Take some of the weight off a robot arm's shoulder motor. The arm pitches from 20 degrees below level to 90 above. At 25 above level we want 1.0 to 1.1 N m of lift. There must still be some lift at the top, and no more than 1.6 N m at the bottom.

The room is a ring round the shoulder's shaft, between diameters of 44.5 and 57.5 mm. A fixed face and a face that turns with the arm bound it, 19.5 mm apart. Each has a 3 mm hole parallel to the shaft, flared to 8 mm at its mouth and centred 25.5 mm from the shaft's axis: 10 mm deep in the fixed face, 13 mm in the moving one. With the arm at 25 degrees the two holes are 23 degrees apart round the shaft. Seen from the moving face, its own hole is the one further counterclockwise, and the arm turns counterclockwise as it sinks.

It is fitted slack and then wound by turning the arm. One per robot, ten robots a year.

A torsion spring round the shaft suits the ring-shaped room and needs no lever. It is coiled from 2.5 mm spring steel wire, with a leg bent parallel to the shaft at each end. Wound by 120 degrees, as drawn, it has five coils at a mean diameter of 50 mm. It must be coiled to its slack size, a third of a turn less: 4⅔ coils at 5 x 50 / 4.67 = 53.6 mm, which is 56.1 mm outside and still fits the room. The legs go 8 and 12 mm into their holes and need no fasteners.

Its rate is 206,000 x 2.5⁴ / (3,667 x 50 x 5) = 8.8 N mm per degree. Wound by 120 degrees with the arm at 25, it gives 1.05 N m. At the top 55 degrees remain, or 0.48 N m. At the bottom it is 165 degrees, or 1.45 N m, and the wire bends at 32 x 1,450 / (π x 2.5³) = 945 MPa, which hard-drawn spring wire bears.

The coils lie at 3.1 mm pitch, so 0.6 mm gaps keep them from rubbing. They take up 18 of the 19.5 mm. Winding on to the bottom shrinks the inside to about 46.3 mm, still clear of the core.

The model, in build123d:

```python
"""Shoulder spring. As it sits, wound up; right-handed along z, with an axial leg at each end.
z is the shaft's axis, from the fixed face at z = -2 to the moving one at z = 17.5"""

from build123d import *

LEFT, RIGHT, BACK, FRONT, UP, DOWN = (Vector(v) for v in ((1, 0, 0), (-1, 0, 0), (0, 1, 0), (0, -1, 0), (0, 0, 1), (0, 0, -1)))
SPRING_WIRE = 2.5
SPRING_R = 25
SPRING_COILS = 5
SPRING_PITCH = 3.1
SPRING_BEND = 5
SPRING_LEGS = (5, 9)

coil = Edge.make_helix(SPRING_PITCH, SPRING_PITCH * SPRING_COILS, SPRING_R)
path = [coil]
for end, s in ((0, -1), (1, 1)):
    run = coil % end * s
    knee = coil @ end + (run + UP * s) * SPRING_BEND
    path += [Edge.make_tangent_arc(coil @ end, run, knee), Edge.make_line(knee, knee + UP * s * SPRING_LEGS[end])]
with BuildPart() as part:
    with BuildSketch(Plane(path[2] @ 1)):
        Circle(SPRING_WIRE / 2)
    sweep(path=Wire(path))

result = part.part
```
